Three nested coil springs in a barrel help a robot's arm carry its weight. This part gathers their push and hands it to a pulling rod.

- Springs, outside and inside diameter: 234 / 190, 176 / 140 and 126 / 98 mm. Each must be 450 mm long at rest and stay centred.
- Their far ends rest on seats in the barrel. Taking the outer spring's seat as zero, the middle one's lies 8 mm and the inner one's 16 mm further away from this part.
- Rod: 40 mm, through the middle, guided elsewhere. A nut with a 50 mm face holds it behind.
- Barrel bore: 244 mm, as cast.
- Behind the outer spring's end, 38 mm are free before the barrel's lid; the rod's stroke uses 5 of them.
- Force: 6 kN at rest, 22 kN at full stroke, at every robot cycle.
- 60 a year.

All three springs need the same 450 mm, and their far seats are stepped by 8 mm, so this end must be stepped by 8 mm too. That gives the piston its shape: a disc with a stepped hub, turned from a sawn slice of C45.

The steps are 188, 138 and 96 mm across. Each enters its spring with 2 mm to spare on the diameter and centres it, and the face round its foot is that spring's seat. The steps' edges are chamfered 2 mm, so the coils find their way on.

The disc is 236 mm across, 4 mm clear of the barrel all round. The rod is guided elsewhere, so the piston needs no band and the bore no machining. It is 25 mm thick at the rim and 49 at the hub, where the nut gathers 22 kN on a 50 mm face. That leaves 8 mm to the lid. The bore is 40.1 mm, an easy slide on the rod.

CAD program (FreeCAD, mm):

```python
"""Piston. z = 0 is the outer spring's seat on this part, not its far seat in the barrel; z rises towards the lid."""

import math
import FreeCAD as App
import Part
from FreeCAD import Vector

PISTON_ROD_D = 40
PISTON_D = 236
PISTON_T = 25
SPRING_STEP = 8
SPRINGS = {"Outer": (22, 234, 7, 550), "Middle": (18, 176, 9, 510), "Inner": (14, 126, 12.5, 490)}


def chamfered(points):
    """A half section (r, z) or (r, z, chamfer) as plain points."""
    out = []
    for k, p in enumerate(points):
        for other in (points[k - 1], points[(k + 1) % len(points)]) if len(p) > 2 else ():
            share = p[2] / math.dist(p[:2], other[:2])
            out.append((p[0] + (other[0] - p[0]) * share, p[1] + (other[1] - p[1]) * share))
        out += [p] * (len(p) == 2)
    return out


def turned(points):
    """A half section revolved about z."""
    outline = [Vector(r, 0, z) for r, z in chamfered(points)]
    face = Part.Face(Part.makePolygon(outline + outline[:1]))
    return face.revolve(Vector(0, 0, 0), Vector(0, 0, 1), 360)


def spring_seats():
    """Inside and outside radius of each spring, and how far its two seats lie before the outer spring's."""
    return [(d / 2 - wire, d / 2, k * SPRING_STEP) for k, (wire, d, *_) in enumerate(SPRINGS.values())]


PISTON_HUB = len(SPRINGS) * SPRING_STEP
PISTON = [(PISTON_ROD_D / 2 + 0.05, -PISTON_HUB, 1), *[p for inside, _, z in spring_seats()[::-1] for p in ((inside - 1, -z - SPRING_STEP, 2), (inside - 1, -z))],
          (PISTON_D / 2, 0, 1), (PISTON_D / 2, PISTON_T, 1), (PISTON_ROD_D / 2 + 0.05, PISTON_T, 1)]

result = turned(PISTON)
Part.show(result)
```
